A scrubber's brush deck is kept level by a link, and this piece gives the link its rear pivot on the frame. Measured from the floor under the drive axle, the M10 pivot bolt lies 138 mm ahead and 280 mm up, and the link's sleeve bears on a plane 134.6 mm right of centre; the frame offers the underside of a 5 mm steel web, 211 mm up, which ends 88 mm ahead of the axle. The pivot must shift at least 1.5 mm fore and aft to level the brush, hold 550 N along the link when the machine drives its nose against a wall, and keep clear of a cross tube that sweeps a 27 mm radius about an axis 174 mm above the datum, and of the lift arm on its end, whose inner face lies 135 mm right of centre and can float 0.6 mm either way, with 2,000 made a year for wet floors.

The pivot stands 50 mm ahead of the frame and 69 mm above its web's underside, so the piece is a crank: a foot under the web, then an upright in front of it. A flat plate does this without a fold. It is laser-cut from 6 mm S235, welded to the frame and coated with it.

The foot runs 56 mm under the web and stops 32 mm ahead of the axle, more than 6 mm clear of the turning tube. It is 27 mm deep. The link's 550 N acts 82.5 mm above its middle, so the bending stress there is 550 × 82.5 / (6 × 27²/6) = 62 MPa. The link's middle also runs 9.4 mm outside the plate's, which adds 550 × 9.4 / (27 × 6²/6) = 31.9 MPa, and the straight pull adds 550 / (6 × 27) = 3.4 MPa. That makes about 98 MPa, well under the steel's yield point of 235 MPa. The upright is 32 mm wide.

The bolt sits in a slot 14 mm long and 11 mm high. It can move 2 mm each way before it is clamped.

The post's outer face lies 132.6 mm right of centre, 2 mm inside the plane on which the link's sleeve bears. In that plane it would be 0.4 mm from the lift arm, which floats 0.6 mm, so the arm could rub the coat off the foot, and catch a weld bead on that side. Set inward, the post keeps 1.8 mm from the arm at the end of its float. The weld on that side is a 3 mm fillet: where the arm can reach, it is only 1.2 mm high, and along the foot the raised arm stays more than 2 mm below the web. A 2 mm thick M10 washer fills the gap between the post and the sleeve, and the bolt is an M10 × 35.

The part in OpenSCAD (millimetres):

```openscad
// Link post.

$fn = 192;

BELLY_Z = 216;
FRAME_X = [-88, 245];
FRAME_T = 5;
ARM_Y = 135;
PLAY = 0.4;
LINK_REAR = [-138, 280];
LINK_POST = [27, 6];
LINK_SLOT = 3;  // its rear pivot is clamped in a slot, to level the brush
LINK_WASHER_T = 2;  // between the post and the link's sleeve, so that the post clears the lift arm

CLEAR_10 = 11;
WEB_Z = BELLY_Z - FRAME_T;
POST_Y = ARM_Y - PLAY - LINK_WASHER_T;  // the post's outer face, on which the washer bears

x = LINK_REAR[0];
z = LINK_REAR[1];
low = WEB_Z - LINK_POST[0];
eps = 0.01;

function unit(v) = v / norm(v);
function xy(c) = [c[0], c[1]];
function turned(v, a) = [v[0] * cos(a) - v[1] * sin(a), v[0] * sin(a) + v[1] * cos(a)];

// The points of an arc that rounds the corner at point, between its two neighbours.
function bend(before, point, after, radius) =
    let (
        come = unit(point - before),
        go = unit(after - point),
        turn = atan2(cross(come, go), come * go),
        centre = point + unit(go - come) * radius / cos(turn / 2),
        start = point - come * radius * tan(abs(turn) / 2) - centre,
        steps = ceil($fn * abs(turn) / 360)
    )
    [for (i = [0:steps]) centre + turned(start, turn * i / steps)];

// A closed outline through corners [u, v, radius].
module outline(corners) {
    n = len(corners);
    polygon([
        for (k = [0:n - 1])
            let (c = corners[k])
            each c[2] > 0
                ? bend(xy(corners[(k + n - 1) % n]), xy(c), xy(corners[(k + 1) % n]), c[2])
                : [xy(c)]
    ]);
}

module slot(length, d) {
    hull()
        for (side = [-1, 1])
            translate([side * length / 2, 0])
                circle(d = d);
}

module post() {
    translate([0, POST_Y, 0])
        rotate([90, 0, 0])
            difference() {
                linear_extrude(height = LINK_POST[1])
                    outline([
                        [-32, WEB_Z, 0],
                        [-32, low, 3],
                        [x - 16, low, 40],
                        [x - 16, z + 16, 14],
                        [x + 16, z + 16, 14],
                        [x + 16, WEB_Z + 10, 8],
                        [FRAME_X[0] - 8, WEB_Z, 8]
                    ]);
                translate([x, z, -eps])
                    linear_extrude(height = LINK_POST[1] + 2 * eps)
                        slot(LINK_SLOT, CLEAR_10);
            }
}

post();
```
